- Holds the bristles of a floor robot's side brush. The owner pulls it off to clear hair and pushes it back on, without tools.
- Datum: floor at 0, spindle axis.
- Spindle: a hexagon, 5 mm across flats, from 4.1 to 9.4 mm. Above it a 14 mm round collar from 9.4 to 10.6 mm, then a neck of 10.4 mm.
- Recess in the robot: 36.7 mm across at its narrowest, roof at 12.4 mm.
- Bristles: ten bought tufts with wire anchors, each for a hole 3 mm wide and 5 deep, 42 mm long outside the hub. They must sweep a radius of about 60 mm and press lightly on the floor.
- 5 N mm at 170 rpm, in dust and damp.
- Two on each robot, 400,000 a year.

The hub must hold wire anchors and flex when it snaps on. PP does both and doesn't mind damp.

Its body is 34 mm across and stands from 2.6 to 9.4 mm. The tufts start at 5.8 mm height and dip 10°: over 42 mm they fall 7.3 mm, so their tips press on the floor. Moulding ten sloping holes would take ten slides, so the tufting machine drills them. Each hole lies in a solid socket 5.4 mm wide, 1.2 mm of plastic on each side, with the wedges between sockets cored out.

A 5.15 mm hexagonal socket takes the torque. Two arms, 4.4 mm wide at the foot, snap 0.45 mm over the collar with barbs ramped both ways, so a hand can fit and free them. Bending takes about 1.5 × 1.1 × 0.45 / 6.7² = 1.7% strain. Windows under the barbs let straight cores form them.

The model, in CadQuery:

```python
"""Brush hub."""

from math import cos, pi, tan
import cadquery as cq

THIN = 1.5
DRAFT = 1
BLEND = 0.6
TUFTS = 10
HUB_R, HUB_LOW, HUB_TOP, TUFT_Z, TUFT_D, TUFT_DIP = 17, 2.6, 9.4, 5.8, 3, 10
TUFT_DEPTH, TUFT_POINT, TUFT_SOCKET, TUFT_SOCKET_R = 5, 0.9, 5.4, 9.8  # each blind hole, its drill point, and the socket round it
HUB_ROOF = 12.4
HEX = 5
COLLAR_R, COLLAR_LOW, COLLAR_TOP, ARM_W, ARM_LEAN = 7, 9.4, 10.6, 4.4, 3.5  # the spindle's collar and the brush's two arms that snap over it


def about_z(body, angle):
    return body.rotate((0, 0, 0), (0, 0, 1), angle)


def hub_windows():
    """Under the hub's two barbs, for the cores that form them; their sides lean like those of the arms."""
    return (
        cq.Workplane("XY", origin=(0, 0, HUB_LOW))
        .pushPoints([(COLLAR_R - 0.35, 0), (0.35 - COLLAR_R, 0)])
        .rect(2.7, ARM_W)
        .extrude(HUB_ROOF - 0.9 - HUB_LOW, taper=ARM_LEAN)
    )


def hub_blank():
    floor, top, face, tip = HUB_LOW + THIN, HUB_TOP, COLLAR_R + 0.1, HUB_ROOF - 0.5

    # its barb is ramped both ways, so that a hand pushes the brush on and pulls it off
    arm = (
        cq.Workplane("XZ")
        .polyline([(face + 0.12, HUB_LOW), (face + 1.3, HUB_LOW), (face + 1, tip), (face + 0.1, tip), (face - 0.55, tip - 0.65),
                   (face - 0.55, COLLAR_TOP + 0.4), (face + 0.03, COLLAR_TOP + 0.08)])
        .close()
        .extrude(ARM_W, both=True)
    )
    sides = cq.Workplane("XY", origin=(0, 0, HUB_LOW)).rect(4 * HUB_R, ARM_W).extrude(tip - HUB_LOW, taper=ARM_LEAN)
    arm = arm.intersect(sides)

    def half(r):
        return r * tan(pi / TUFTS) - TUFT_SOCKET / 2 / cos(pi / TUFTS)

    # a wedge between two tufts' sockets
    inner, outer = TUFT_SOCKET_R + 1.4, HUB_R - 1.7
    coring = (
        cq.Workplane("XY", origin=(0, 0, top))
        .polyline([(inner, -half(inner)), (outer, -half(outer)), (outer, half(outer)), (inner, half(inner))])
        .close()
        .extrude(floor - top, taper=DRAFT)
    )
    socket = (
        cq.Workplane("XY", origin=(0, 0, COLLAR_LOW))
        .polygon(6, (HEX + 0.15) / cos(pi / 6))
        .extrude(floor - COLLAR_LOW, taper=0.55)
    )

    blank = (
        cq.Workplane("XZ")
        .polyline([(0, HUB_LOW), (HUB_R - 1, HUB_LOW), (HUB_R, HUB_LOW + 1), (HUB_R + 0.1, top), (TUFT_SOCKET_R + 0.1, top),
                   (TUFT_SOCKET_R, floor), (4.6, floor), (4.5, COLLAR_LOW - 0.2), (0, COLLAR_LOW - 0.2)])
        .close()
        .revolve(360, (0, 0), (0, 1))
        .edges("%CIRCLE")
        .edges(cq.selectors.RadiusNthSelector(1))  # the foot of the boss
        .fillet(BLEND)
    )
    for k in range(TUFTS):
        blank = blank.cut(about_z(coring, 360 * (k + 0.5) / TUFTS))
    blank = blank.cut(socket).cut(hub_windows())
    return blank.union(arm).union(about_z(arm, 180))


# x runs out along the tuft, from the mouth of its hole
hole = (
    cq.Workplane("XZ")
    .polyline([(-TUFT_DEPTH - TUFT_POINT, 0), (1, 0), (1, TUFT_D / 2), (-TUFT_DEPTH, TUFT_D / 2)])
    .close()
    .revolve(360, (0, 0), (1, 0))
    .rotate((0, 0, 0), (0, 1, 0), TUFT_DIP)
    .translate((HUB_R, 0, TUFT_Z))
)

hub = hub_blank()
for k in range(TUFTS):
    hub = hub.cut(about_z(hole, 360 * k / TUFTS))

result = hub
```
